- Two of these, side by side, carry the pedal tray in front of a simulator's cockpit.
- Datum: the axis of the cockpit's front cross tube, 48.3 mm across, steel. Forward distances run from it, along a plane that drops 1°.
- The beams' centre lines lie 35 mm to each side of the middle.
- Tray: steel plate 6 mm thick, its underside 15 mm above the datum, from 250 to 640 mm forward.
- A 6 mm steel gusset supports each beam from below, from 22 to 300 mm.
- Worst load: 600 N forward on the brake pedal, 209 mm above the datum, shared by both beams.
- Indoors, shoes and dust; 40 a year.

Braking tips the tray forward more than it pushes it: 600 × 0.209 = 125 N·m, or 63 N·m a beam. Square tube of 30 × 30 × 3 mm has a section modulus of about 2,340 mm³ with its rounded corners, so it sees 27 MPa. S235 is ample and welds to tube, tray and gusset alike.

The 30 mm height, centred on the cross tube, puts the beam's top exactly under the tray. It also lies wholly within the tube's 48.3 mm, so the end can be coped with one cylindrical cut of 48.5 mm and welded all round.

The beam ends 515 mm forward, and the tray overhangs it by 125 mm. Cutting and coping stock section needs no tooling.

The part in build123d (millimetres):

```python
"""Pedal beam. Along x from the front cross tube's axis; y points up to the tray, and z runs along the tube."""

import math
from build123d import *

WELD_GAP = 0.2
TUBE_D = 48.3
PEDAL_BEAM = 30
PEDAL_BEAM_WALL = 3
PEDAL_BEAM_L = 515
UP = (Align.CENTER, Align.CENTER, Align.MIN)
CUT = Mode.SUBTRACT
Z = Vector(0, 0, 1)


def pegs(places, along, diameter, length, mode=Mode.ADD):
    with Locations(*[Plane(origin=p, z_dir=along) for p in places]):
        Cylinder(diameter / 2, length, align=UP, mode=mode)


def holes(places, along, diameter, depth):
    pegs(places, along, diameter, depth, CUT)


def box_section(width, height, wall, radius, x0, x1):
    """A hollow section along x."""
    with BuildSketch(Plane.YZ.offset(x0)) as sketch:
        RectangleRounded(width, height, radius)
        RectangleRounded(width - 2 * wall, height - 2 * wall, radius - wall, mode=CUT)
    extrude(sketch.sketch, x1 - x0)


PEDAL_BEAM_START = math.sqrt((TUBE_D / 2) ** 2 - (PEDAL_BEAM / 2) ** 2)

with BuildPart() as beam:
    box_section(PEDAL_BEAM, PEDAL_BEAM, PEDAL_BEAM_WALL, 2 * PEDAL_BEAM_WALL, PEDAL_BEAM_START, PEDAL_BEAM_L)
    holes([(0, 0, -PEDAL_BEAM)], Z, TUBE_D + WELD_GAP, 2 * PEDAL_BEAM)

result = beam.part
```
